Three clips per set keep a water-sensing rope in place on the floor, which makes 60,000 a year.

The rope is 4 mm thick and soft-skinned. Two sensing wires wind round it on opposite sides, one turn in 14 mm, and stand 0.15 mm proud, so it is 4.3 mm across them. It must lie on the floor itself, since shallow water has to reach its underside. Floors may not be drilled: each clip stands on two adhesive pads, 12 x 8 mm and 0.5 thick, one on each side of the rope with their centres 8.5 mm from its axis. The long side of each pad runs along the rope.

The installer lays the clip over the rope and presses down. The clip should keep the rope from creeping lengthways, with no load beyond the rope's own spring-back. It lives on damp floors that get mopped, so keep it under 6 mm high.

With the pads beside the rope, the shape is an arch between two flat wings, 13 mm along the rope and 26 across. The wings start 0.5 mm above the floor, on top of the pads, and the rope stays down.

The arch has an inner radius of 1.9 mm over a rope of 2 mm radius. Between the wires it presses the rope down by 0.1 mm and nips its sides by nearly as much, which resists creep. Below that the legs spread by 8° each to an opening of about 4.3 mm, so the clip drops over the rope without snapping. Where the wires lie top and bottom, which happens every 7 mm and so at least once in each clip, 4.3 mm of rope goes under an arch 3.9 mm high: the soft skin has to give 0.4 mm there. Press a clip over a piece of the rope, and see that its pads stay down, before the mould is cut.

It is injection moulded in PA6, which is tough enough at an even 0.8 mm wall. The spread legs leave no undercut, so a plain two-part mould does. The top is 4.7 mm above the floor.

The model, in CadQuery:

```python
"""Rope clip."""

import math
import cadquery as cq

ROPE_D = 4
CLIP_L, CLIP_W, CLIP_T, ARCH_R, ARCH_SPREAD = 13, 26, 0.8, ROPE_D / 2 - 0.1, 8  # the arch pinches the rope
PAD_T = 0.5


def arch(radius):
    """The clip's arch over the rope, with legs that spread toward the floor."""
    spread = math.radians(ARCH_SPREAD)
    y, z = radius * math.cos(spread), ROPE_D / 2 + radius * math.sin(spread)
    foot = y + (z - PAD_T) * math.tan(spread)
    return (
        cq.Workplane("YZ")
        .moveTo(-foot, PAD_T)
        .lineTo(-y, z)
        .threePointArc((0, ROPE_D / 2 + radius), (y, z))
        .lineTo(foot, PAD_T)
        .close()
    )


clip = (
    cq.Workplane("XY")
    .workplane(offset=PAD_T)
    .rect(CLIP_L, CLIP_W)
    .extrude(CLIP_T)
    .edges("|Z")
    .fillet(CLIP_T / 2)
    .union(arch(ARCH_R + CLIP_T).extrude(CLIP_L / 2, both=True))
    .cut(arch(ARCH_R).extrude(CLIP_L, both=True))
)

result = clip
```
